The drive shaft of a four-wheel-drive model car has a loose middle section with an 8 mm ball at each end. A pin 2.5 mm in diameter and 11.8 mm long crosses each ball. Design the cup that joins such a ball to a fixed 5 mm shaft; 1600 a year.

The datum is the cup's rear face. At one end of the car this face rests against a ball bearing, and may touch only its inner ring, 6.6 mm across. The shaft ends 8 mm in from the face and has a flat 2 mm from its axis. The ball's centre is 12 mm from the face, and its end is flattened 3.7 mm from the centre.

Torque is 0.93 Nm either way. A motor leaves 6.5 mm of radius. To free the middle section, the front cup slides back 10 mm along its shaft.

Pins slide in this cup whenever the chassis flexes, so it is turned from 42CrMo4 and its mouth is induction hardened.

The cup is 11 mm in diameter and 18 mm long. Its mouth is bored 8.1 mm for the ball and slotted 2.6 mm wide for the pin. Each end of the pin presses on a 1.45 mm wall with 930 / (2 x 4.8) = 97 N. A round pin touches the slot's flat side along a line, so the peak pressure is 0.418 x sqrt(97 x 210000 / (1.45 x 1.25)) = 1400 MPa. Such a contact starts to yield at about 1.67 times the steel's yield stress: 1.67 x 900 = 1500 MPa for tempered 42CrMo4, which leaves hardly any margin, and 1.67 x 1400 = 2300 MPa at 50 HRC. The mouth is therefore hardened to at least 50 HRC, for strength as well as wear.

The length follows from removal: the ball's end lies 18 - 12 + 3.7 = 9.7 mm inside the mouth, and the cup can slide back 10 mm.

At the other end a 5.02 mm reamed bore takes the shaft. An M4 set screw, 4.2 mm from the face, bears on the flat, so the cup comes off with a hex key. A nose 6.5 mm across and 0.5 mm high touches only the bearing's inner ring.

The part in FreeCAD (millimetres):

```python
"""Centre cup."""

import FreeCAD as App
import Part
from FreeCAD import Vector

SHAFT_D = 5
SLIP = 0.02
CUP_D = 11
SLOT_L = 8.5
SLOT_W = 2.6
JOINT_BALL = 8
COLLAR_SET_Z = 4.2
CENTRE_CUP_L = 18
SET_SCREW_D = 4
NOSE_D = 6.5
NOSE_L = 0.5

CUP_BORE = JOINT_BALL + 0.1
CUP_DEPTH = 9.5


def sleeve(length):
    """The outside of a collar whose nose touches only a bearing's inner ring."""
    nose = Part.makeCylinder(NOSE_D / 2, NOSE_L)
    body = Part.makeCylinder(CUP_D / 2, length - NOSE_L, Vector(0, 0, NOSE_L))
    return nose.fuse(body)


def make_shaft_collar(length):
    bore = Part.makeCylinder((SHAFT_D + SLIP) / 2, length)
    set_screw = Part.makeCylinder(
        SET_SCREW_D / 2, CUP_D, Vector(0, 0, COLLAR_SET_Z), Vector(0, 1, 0)
    )
    return sleeve(length).cut(bore).cut(set_screw)


def cup_mouth(end):
    """The bore for a shaft's ball, and the slot for its pin."""
    r = CUP_BORE / 2
    floor = end - CUP_DEPTH
    bore = Part.makeCylinder(r, CUP_DEPTH + 0.3, Vector(0, 0, floor)).fuse(
        Part.makeCone(0, r, 0.6 * r, Vector(0, 0, floor - 0.6 * r))
    )
    slot = Part.makeBox(
        SLOT_W, 2 * CUP_D, SLOT_L, Vector(-SLOT_W / 2, -CUP_D, end - SLOT_L)
    )
    return bore, slot


ball_bore, pin_slot = cup_mouth(CENTRE_CUP_L)

result = make_shaft_collar(CENTRE_CUP_L).cut(ball_bore).cut(pin_slot)
Part.show(result)
```
